The rear cover of a robot's base is a thin ABS shell that is pushed on from behind. On its left side it needs a support that finds the deck inside and keeps the shell at the right height.

Datum: robot's centreline, drive axle and floor; x left, y rearward, z up.
- Deck: 6 mm plate, top at z = 226. Its edge is curved: x = 248 at y = 63, 246 at y = 75 and 243 at y = 87, and it passes x = 230 at y = 122.
- Shell: inner face at about x = 258 near y = 75, slightly sloping; its wall may come out 1.5 mm thicker or thinner.
- The part stays on the shell when the cover comes off, and nobody can reach it during fitting.
- Load: a share of the shell's weight, and pushes by hand.
- Indoors; 200 a year.

Nobody can reach in to drive a screw, so the block is a fork that slides over the deck's edge as the cover is pushed on. Its outer face follows the shell and is bonded there. Printed ABS matches the shell, bonds well to it and needs no tool for 200 a year.

The slot is 6.8 mm high for the 6 mm deck. Its mouth opens to 10.8 mm, because the curved deck edge enters the fork from the inner side as the cover moves forward. The slot ends at x = 250, at least 2 mm beyond the deck's edge, so a thicker or thinner shell wall does not jam it.

The block is 24 mm wide and 43 mm tall at the shell, which spreads a push over the thin wall. Apart from the curved outer face, the profile is constant along y, so it prints standing on a flat side without supports.

CAD program (build123d, mm):

```python
"""Skirt block left."""

import math
from bisect import bisect
from functools import cache
from itertools import accumulate
from typing import NamedTuple
from build123d import *

class Form(NamedTuple):
    """A sculpted body. A row is (z, middle x, half width, front y, back y, fullness in front, fullness behind)."""

    rows: tuple
    parting: float = 0  # y of the widest line, where the shells meet
    flank: float = 2  # fullness of the sides: 2 is an ellipse
    sections: int = 30


FORMED_WALL = 3
BOND = 0.15  # adhesive line
DRAFT = 1
CLEAR = {3: 3.4, 4: 4.5, 5: 5.5, 6: 6.6, 8: 9}  # ISO 273 medium clearance holes
SKIRT = Form(parting=25, flank=2.3, sections=36, rows=(
    (10, 0, 257, -243, 246, 2.7, 2.7),
    (50, 0, 262, -248, 249, 2.7, 2.7),
    (170, 0, 269, -255, 252, 2.7, 2.7),
    (290, 0, 260, -246, 246, 2.7, 2.7),
    (335, 0, 251, -226, 240, 2.7, 2.7),
    (385, 0, 238, -188, 230, 2.8, 2.7),
    (450, 0, 217, -148, 214, 3, 2.7),
    (550, 0, 186, -120, 187, 3.4, 2.7),
    (660, 0, 160, -113, 156, 4, 2.8),
    (730, 0, 142, -113, 131, 4.6, 3),
    (770, 0, 124, -113, 119, 5, 3),
    (800, 0, 119, -112, 115, 5, 3),
    (850, 0, 117, -108, 112, 5, 3)))
MIDDLE_DECK_Z = 220
MIDDLE_DECK_T = 6
MIDDLE_DECK_TOP = MIDDLE_DECK_Z + MIDDLE_DECK_T
BLOCK_W = 24
BLOCK_FOOT = 6
SKIRT_FORK = (230, 75)
FORK_PLAY = 0.8
WALL_SCATTER = 1.5
RING_POINTS = 40


def eased(rows, count):
    """Rows at even steps, on curves through the given ones that never overshoot them."""
    steps = [math.hypot(b[0] - a[0], max(abs(v - u) for u, v in zip(a[1:5], b[1:5]))) for a, b in zip(rows, rows[1:])]
    rates = [[(v - u) / h for u, v in zip(a, b)] for a, b, h in zip(rows, rows[1:], steps)]
    slopes = [rates[0], *([2 * p * q / (p + q) if p * q > 0 else 0 for p, q in zip(a, b)] for a, b in zip(rates, rates[1:])), rates[-1]]
    run, out = [0, *accumulate(steps)], []
    for i in range(count):
        s = run[-1] * i / (count - 1)
        k = min(bisect(run, s), len(steps)) - 1
        h, t = steps[k], (s - run[k]) / steps[k]
        out.append([(1 + 2 * t) * (1 - t) ** 2 * a + t * (1 - t) ** 2 * h * p + t * t * (3 - 2 * t) * b + t * t * (t - 1) * h * q
                    for a, b, p, q in zip(rows[k], rows[k + 1], slopes[k], slopes[k + 1])])
    return out


def row_points(form, row):
    """Points round one row: the back half, then the front half."""
    z, middle, half, front, back, full_front, full_back = row
    points = []
    for way, depth, full in ((1, back - form.parting, full_back), (-1, front - form.parting, full_front)):
        turns = [k * math.pi / 400 for k in range(401)]
        fine = [(math.copysign(abs(math.cos(t)) ** (2 / full), math.cos(t)), abs(math.sin(t)) ** (2 / form.flank)) for t in turns]
        run = [0, *accumulate(math.dist(a, b) for a, b in zip(fine, fine[1:]))]
        for k in range(RING_POINTS // 2):
            s = run[-1] * 2 * k / RING_POINTS
            i = bisect(run, s) - 1
            u, v = (a + (b - a) * (s - run[i]) / (run[i + 1] - run[i]) for a, b in zip(fine[i], fine[i + 1]))
            lean = math.tan(math.radians(2 * DRAFT)) * abs(depth) * v * (1 - v) ** 3  # draft beside the parting
            points.append(Vector(middle + way * (half - lean) * u, form.parting + depth * v, z))
    return points


def ring(points):
    """A closed spline through points at even steps."""
    return Wire([Edge.make_spline(points, periodic=True, parameters=list(range(len(points) + 1)))])


@cache
def skin(form, depth=0):
    """The form as a solid, or what lies `depth` under its surface."""
    if not depth:
        return Solid.make_loft([ring(row_points(form, row)) for row in eased(form.rows, form.sections)])
    surface, rings = skin(form).faces().sort_by(SortBy.AREA)[-1], []
    for j in range(form.sections):
        spots = [(i / RING_POINTS, j / (form.sections - 1)) for i in range(RING_POINTS)]
        points = [surface.position_at(*spot) - surface.normal_at(*spot) * depth for spot in spots]
        if j in (0, form.sections - 1):
            level = sum(p.Z for p in points) / RING_POINTS
            points = [Vector(p.X, p.Y, level) for p in points]
        rings.append(ring(points))
    return Solid.make_loft(rings)


def skirt_lining():
    """The room inside the lower body, less the adhesive line."""
    return skin(SKIRT, FORMED_WALL + BOND)


@cache
def deck_block(at, turn, fork=False):
    """A pad against the shell, with a foot that is screwed to the middle deck or a fork that slides over its edge."""
    seat, slot = Plane(Location((*at, MIDDLE_DECK_TOP), (0, 0, turn))), MIDDLE_DECK_T + FORK_PLAY
    jaws = [(0, BLOCK_FOOT), (0, 2), (6, 0), (20, 0), (20, -slot), (6, -slot), (0, -slot - 2), (0, -slot - BLOCK_FOOT), (60, -slot - BLOCK_FOOT)]
    foot = [(-10, BLOCK_FOOT), (-10, 0), (60, 0)]
    with BuildPart() as block:
        with BuildSketch(Plane(seat.origin, seat.x_dir, -seat.y_dir)):
            Polygon(*(jaws if fork else foot), (60, 30), (20, 30), (20, BLOCK_FOOT + 8), (12, BLOCK_FOOT), align=None)
        extrude(amount=BLOCK_W / 2, both=True)
        if not fork:
            with BuildSketch(seat):
                SlotCenterToCenter(2 * WALL_SCATTER, CLEAR[5])
            extrude(amount=BLOCK_FOOT, mode=Mode.SUBTRACT)
        add(skirt_lining(), mode=Mode.INTERSECT)
    return block.part


result = deck_block(SKIRT_FORK, 0, fork=True)
```
